Inside an electric cylinder a 20 mm ball screw, held only at its lower end, turns at up to 2000 rpm within a hollow rod of 22.2 mm bore, and its free end needs steadying so that the thread never rubs the rod. The screw ends in a 12 mm journal, 14 mm long between a shoulder and a retaining ring; the rod doesn't turn, but slides 350 mm along the screw, and its bore is left as the tube was drawn. Loads are only those of whip and shaking, there is a little grease, and nobody can reach the place without taking the cylinder apart. Yearly need: 300.

The thread has 1.1 mm of air to the rod on each side, so the guide has to touch well before that. I turn a plain ring from acetal bar, which slides on steel with little or no grease. A bronze ring would want more, and a ball bearing would be one more thing to fail where nobody can reach it.

The outside is 21.7 mm, leaving 0.26 mm a side: a quarter of the thread's own gap, yet enough slack for a drawn bore that isn't machined. The ring's bore is 12.1 mm, so the journal can turn in it while the ring merely slides in the rod. Its length is 13.7 mm, give or take 0.1, which leaves at least 0.2 mm of end play on the 14 mm journal. If it filled the full 14 mm, the only end play would be the 0.1 mm that the retaining ring has in its groove, and acetal grows by about as much when it warms by 40 degrees and takes up damp. A pinched ring would turn with the screw and rub round in the rod, and one turned slightly long would keep the retaining ring out of its groove.

Both ends have 0.8 mm chamfers, inside and out, so that the rod slips over the ring at assembly.

CAD program (build123d, mm):

```python
"""Screw guide."""

from build123d import *

GUIDE_L, GUIDE_PLAY = 14, 0.3  # length of the journal, and the ring's end play on it; the ring's length is held to 0.1 either way
SCREW_GUIDE = (12.1, 21.7, GUIDE_L - GUIDE_PLAY, 0.8)


def outline(points, corner=0):
    with BuildSketch() as sketch:
        Polygon(*points, align=None) if sum(a[0] * b[1] - b[0] * a[1] for a, b in zip(points, [*points[1:], points[0]])) > 0 else Polygon(*points[::-1], align=None)
        if corner:
            fillet(sketch.vertices(), corner)
    return sketch.sketch


def turned(profile):
    """A round piece from its half section (r, z)."""
    with BuildPart() as piece:
        revolve(Plane.XZ * outline(profile), axis=Axis.Z)
    return piece.part


def ring(bore, d, height, edge=0.0):
    r, big = bore / 2, d / 2
    if not edge:
        return turned([(r, 0), (big, 0), (big, height), (r, height)])
    return turned([(r + edge, 0), (big - edge, 0), (big, edge), (big, height - edge), (big - edge, height), (r + edge, height), (r, height - edge), (r, edge)])


result = ring(*SCREW_GUIDE)
```
